A double gear in our panning camera head needs something to spin on. The datum is the underside of a 3 mm aluminium plate with a 7.00 mm reamed hole. The motor lies flat on the plate's upper side and covers part of that hole, so nothing may stand above the plate.

The gear has a 4 mm bore and is 9.6 mm long. Its upper face runs 3.0 mm below the datum, and it should have about 0.1 mm of freedom at each end. The base's floor is 16 mm below the datum.

At peak torque the gear's teeth push sideways with 34 N at 4.7 mm and 102 N at 9.5 mm below the plate, both the same way. The gear must come off for repair. It runs in grease, at up to 25 rpm. One per head, 3,000 heads a year.

The stud is a cantilever, so bending at the root of the journal sizes it. That root is at 2.9 mm: 102 × 6.6 + 34 × 1.8 = 734 N mm. On a 3.95 mm journal this gives about 120 MPa, comfortable for C45 steel.

The upper end is a 7.025 mm press seat, tapered at its tip to start straight. It stops 0.1 mm short of the plate's upper face, so the motor still sits flat. Its interference is 0.025 mm, or 0.36% of the diameter, because the plate's 6061-T6 yields at about 0.4%. A 7.08 mm seat would stretch the hole by about 1.1%. That could also distort the motor's pilot hole, which is 3.5 mm away and has only 0.03 mm of play; the 7.025 mm seat moves the edge of its own hole by only about 0.01 mm. It grips with about 600 N at a friction of 0.1. At peak torque the gear levers at it over the collar's edge with (102 × 9.5 + 34 × 4.7) / 5 = 226 N.

A 10 mm collar bears against the underside, squares the stud to the plate and gives the gear its upper thrust face at 2.9 mm. Below the gear, a groove 3.2 mm in diameter and 0.65 mm wide takes a standard clip, which comes off with a screwdriver. Collar and clip leave the gear about 0.1 mm at each end.

The tip ends at 14.5 mm, clear of the floor. Every feature is round on one axis, so it's turned complete from bar.

The model, in FreeCAD:

```python
"""Gear stud. z = 0 is the plate's underside, and z points down, toward the floor.

TOWER_Z (the plate's upper face) and PAN_GEAR_Z (the gear's lower face) are heights in the head, measured upward.
"""

import FreeCAD as App
import Part
from FreeCAD import Vector

TOWER_Z = 27
PAN_PLATE_T = 3
PAN_GEAR_Z = 11.4
PAN_GEAR_T = 9.6
STUD_D = 4
STUD_SEAT = 7
STUD_PRESS = 0.025  # the plate's aluminium yields at about 0.03


def turned(profile):
    """Revolves (diameter, z) points about z."""
    points = [Vector(d / 2, 0, z) for d, z in profile]
    face = Part.Face(Part.makePolygon(points + points[:1]))
    return face.revolve(Vector(0, 0, 0), Vector(0, 0, 1), 360)


def ring(bore, outside, z0, z1):
    base = Vector(0, 0, z0)
    return Part.makeCylinder(outside / 2, z1 - z0, base).cut(Part.makeCylinder(bore / 2, z1 - z0, base))


STUD_COLLAR = TOWER_Z - PAN_PLATE_T - PAN_GEAR_Z - PAN_GEAR_T - 0.1
STUD_GROOVE = STUD_COLLAR + PAN_GEAR_T + 0.2
STUD_PROFILE = [(0, -PAN_PLATE_T + 0.1), (STUD_SEAT - 0.5, -PAN_PLATE_T + 0.1), (STUD_SEAT + STUD_PRESS, -PAN_PLATE_T + 0.4), (STUD_SEAT + STUD_PRESS, 0), (10, 0), (10, STUD_COLLAR), (STUD_D - 0.05, STUD_COLLAR),
                (STUD_D - 0.05, STUD_GROOVE + 1.5), (3.35, STUD_GROOVE + 1.8), (0, STUD_GROOVE + 1.8)]
CLIP_GROOVE = (3.2, 0.65)  # DIN 6799 3.2

p = turned(STUD_PROFILE)
p = p.cut(ring(CLIP_GROOVE[0], 5, STUD_GROOVE, STUD_GROOVE + CLIP_GROOVE[1]))

result = p
Part.show(result)
```
